Needed: 35,000 a year of the rolling bodies that seal and guide the rotor of a hydraulic motor, seven to each motor. Each lies loose in a 15 mm pocket bored in an iron ring 15 mm wide, between two hard flat faces, and a hardened lobed rotor rolls over it. Oil at up to 200 bar presses the rotor on a few of them at a time with about 15 kN in all, and the play between lobes and rollers has to come out near 0.02 mm although pockets and rotors vary by some thousandths.

The contact with the lobes is that of a roller bearing, so the material is too: 100Cr6, turned from bar, hardened and ground.

At 14.97 mm across, the roller has 0.03 mm of play in its pocket and can turn on an oil film instead of being scrubbed by the rotor. It is also 14.97 mm long, so it neither jams between the faces nor leaks much past its ends.

Holding the play at the lobes by tolerance alone would make rotor and ring dearer. Rollers are easy to measure, so they are sorted in steps of 0.005 mm, with 14.97 as the middle size, and picked for each motor. The end chamfers are only 0.2 mm, because each one is a small leak path between two chambers.

The part in CadQuery (millimetres):

```python
"""Roller."""

import cadquery as cq

POCKET_D = 15
ROLLER_D = POCKET_D - 0.03  # rollers are sorted in steps of 0.005 and picked to set the play at the lobes; this is the middle one
STATOR_T = 15
ROTOR_T = STATOR_T - 0.03  # rotor and rollers; the bolts' clamp takes up a part of this end play

result = (
    cq.Workplane("XY")
    .workplane(offset=-ROTOR_T / 2)
    .circle(ROLLER_D / 2)
    .extrude(ROTOR_T)
    .edges("%CIRCLE")
    .chamfer(0.2)
)
```
